- Closes the motor of a robot's wrist joint, holds the shaft's rear bearing and carries the brake. 3,000 a year.
- Datum: the housing's rear face, with a 50 mm bore and four M3 threads at radius 29 mm, at 0, 90, 180 and 270°. Plus is away from the motor.
- Bearing: 17 × 26 × 5 mm, from −5 to 0 mm. Its outer ring must slide under a spring washer that needs 0.6 mm and pushes with 32 N.
- The motor's winding is 34 mm in bore and 46 mm outside, and ends at −2 mm. Its core starts at −6 mm.
- Brake: 44 mm across, 0.4 N·m, seated at +3 mm, with three M2.5 screws at radius 19 mm, first at 0°.
- Keep clear: 4 mm hexagon pillars at radius 28.5 mm on the diagonals, and gear screws driven from behind at radius 32 mm, at 22.5 and 67.5° in each quarter.
- Motor leads come up at 166°, radius 21 mm.

The bearing lies inside the winding, so the plate reaches in with a hub 31 mm across, 1.5 mm clear of the coils all round. Its 26 mm seat is 5.6 mm deep: 5 for the bearing and 0.6 for the spring washer, which bears on a lip behind.

A pilot 1.5 mm long centres the plate in the 50 mm bore, and stops 0.5 mm short of the winding. Hub, seat and pilot are turned together from 6061-T6, so the bearing runs true to the motor.

A full disc out to the fixing screws would cover the pillars and the gear screws. The rim is therefore milled back to 50.8 mm across, with four ears 6.4 mm wide and 3 mm thick reaching to the M3 threads.

The brake screws go into the 4.5 mm web. A 5 mm slot, open at the edge, lets the motor's leads be laid in with their plugs already on.

The model, in FreeCAD:

```python
"""Small rear plate. z counts from the joint's output seam: the brief's datum, the housing's rear face, is at z = 57.5, and plus is the same way."""

import math
import FreeCAD as App
import Part
from FreeCAD import Vector

CLEARANCE = {2.5: 2.9, 3: 3.4, 4: 4.5, 5: 5.5, 6: 6.6}
SLIP = 0.03
LEAD_IN = 0.4
BOSS_R = 3.2
FLANGE_HUB = 5
SEAL_WIDTH = 4
SEAL_WEB = 1
PLATE_WEB, PLATE_EAR, EAR_WIDTH, WASHER_GAP = 4.5, 3, 6.4, 0.6
LEAD_ANGLE, LEAD_SLOT = 166, 5  # where the motor's leads come up, and the width of their slot
SHAFT_COLLAR = 2


class JointSize:
    """One size of joint. z runs along its axis from the output seam to the cap, and the neck points along +x."""

    def __init__(self, d, length, cup_length, stator_d, stator_bore, winding_d, stack, end_turns,
                 ball_d, ball_width, ball_shoulder_d, plate_screw_r, brake_screw_r):
        self.length = length
        self.stator_d = stator_d
        self.stator_bore = stator_bore
        self.winding_d = winding_d
        self.ball_d = ball_d
        self.ball_width = ball_width
        self.ball_shoulder_d = ball_shoulder_d
        self.plate_screw_r = plate_screw_r
        self.brake_screw_r = brake_screw_r
        self.r = d / 2
        self.gear_top = FLANGE_HUB + cup_length
        self.seal_z = self.gear_top + 1
        self.front_z = self.seal_z + SEAL_WIDTH + SEAL_WEB
        self.stack_z = self.front_z + ball_width + SHAFT_COLLAR
        self.rear_z = self.stack_z + stack + 1
        self.plate_z = self.stack_z + stack + end_turns + 0.5
        self.brake_z = self.plate_z + PLATE_WEB
        self.sleeve_top = self.brake_z - PLATE_EAR


SMALL = JointSize(
    d=78, length=101,
    cup_length=23.5,  # size 14 gear
    stator_d=50, stator_bore=30, winding_d=46, stack=10, end_turns=4,
    ball_d=26, ball_width=5, ball_shoulder_d=23.5,  # bearing 6803
    plate_screw_r=29, brake_screw_r=19)


def polar(r, angle, z=0):
    return Vector(r * math.cos(math.radians(angle)), r * math.sin(math.radians(angle)), z)


def pattern(r, count, start=0, z=0):
    """Points evenly spaced on a bolt circle."""
    return [polar(r, start + 360 / count * k, z) for k in range(count)]


def broken(corners):
    """An outline's points; a corner with a third number is chamfered by that much."""
    points = []
    for k, (u, v, *chamfer_size) in enumerate(corners):
        if not chamfer_size:
            points.append((u, v))
            continue
        for other in (corners[k - 1], corners[(k + 1) % len(corners)]):
            share = chamfer_size[0] / math.dist((u, v), other[:2])
            points.append((u + (other[0] - u) * share, v + (other[1] - v) * share))
    return points


def half_section(corners):
    """The face of a turned shape, from (radius, z) corners."""
    points = [Vector(u, 0, v) for u, v in broken(corners)]
    return Part.Face(Part.makePolygon(points + points[:1]))


def drill(d, depth, top):
    return Part.makeCylinder(d / 2, depth, top - Vector(0, 0, depth))


def plate_holes(s, z=0):
    return pattern(s.plate_screw_r, 4, 0, z)


def brake_holes(s, z=0):
    return pattern(s.brake_screw_r, 3, 0, z)


def turned(outline):
    outside, bore = outline
    return half_section(outside + bore[::-1])


def plate_rim(s):
    """The rear plate seen along the axis: a disc with four ears."""
    disc_r, half, ear_x = s.stator_d / 2 + LEAD_IN, EAR_WIDTH / 2, s.plate_screw_r
    # the fillet between the disc and an ear's upper side
    angle = math.degrees(math.asin((half + BOSS_R) / (disc_r + BOSS_R)))
    centre = polar(disc_r + BOSS_R, angle)
    fillet = [polar(disc_r, angle), centre + polar(BOSS_R, 225 + angle / 2), Vector(centre.x, half, 0)]
    lower = [Vector(p.x, -p.y, 0) for p in fillet]
    ear = [
        Part.Arc(*lower),
        Part.LineSegment(lower[-1], Vector(ear_x, -half, 0)),
        Part.Arc(Vector(ear_x, -half, 0), Vector(ear_x + half, 0, 0), Vector(ear_x, half, 0)),
        Part.LineSegment(Vector(ear_x, half, 0), fillet[-1]),
        Part.Arc(*fillet[::-1]),
        Part.Arc(polar(disc_r, angle), polar(disc_r, 45), polar(disc_r, 90 - angle)),
    ]
    edges = [curve.toShape().rotated(Vector(0, 0, 0), Vector(0, 0, 1), turn)
             for turn in (0, 90, 180, 270) for curve in ear]
    return Part.Face(Part.Wire(edges))


def lead_r(s):
    return s.winding_d / 2 - 1.8


def lead_slot(s):
    """The leads' slot, round at its inner end and open at the rim."""
    inner, half, z = lead_r(s), LEAD_SLOT / 2, s.plate_z
    outer = 2 * (s.stator_d / 2 + 1) - inner
    a, b = Vector(inner, half, z), Vector(inner, -half, z)
    c, d = Vector(outer, -half, z), Vector(outer, half, z)
    wire = Part.Wire([
        Part.Arc(a, Vector(inner - half, 0, z), b).toShape(),
        Part.LineSegment(b, c).toShape(),
        Part.LineSegment(c, d).toShape(),
        Part.LineSegment(d, a).toShape(),
    ])
    slot = Part.Face(wire).extrude(Vector(0, 0, PLATE_WEB))
    return slot.rotated(Vector(0, 0, 0), Vector(0, 0, 1), LEAD_ANGLE)


def plate_outline(s, rim_r):
    pilot, hub, opening, seat_top = (s.stator_d - SLIP) / 2, (s.stator_bore + 1) / 2, s.ball_shoulder_d / 2 - 1, s.rear_z + s.ball_width + WASHER_GAP
    outside = [(hub, s.rear_z, LEAD_IN), (hub, s.plate_z), (pilot, s.plate_z, LEAD_IN), (pilot, s.sleeve_top), (rim_r, s.sleeve_top), (rim_r, s.brake_z)]
    bore = [(s.ball_d / 2, s.rear_z, LEAD_IN), (s.ball_d / 2, seat_top), (opening, seat_top), (opening, s.brake_z)]
    return outside, bore


s = SMALL

part = turned(plate_outline(s, s.r)).revolve(Vector(0, 0, 0), Vector(0, 0, 1), 360)
part = part.common(plate_rim(s).extrude(Vector(0, 0, s.length)))
for point in plate_holes(s, s.brake_z):
    part = part.cut(drill(CLEARANCE[3], PLATE_EAR, point))
for point in brake_holes(s, s.brake_z):
    part = part.cut(drill(2.5, PLATE_WEB, point))
part = part.cut(lead_slot(s))

result = part
Part.show(result)
```
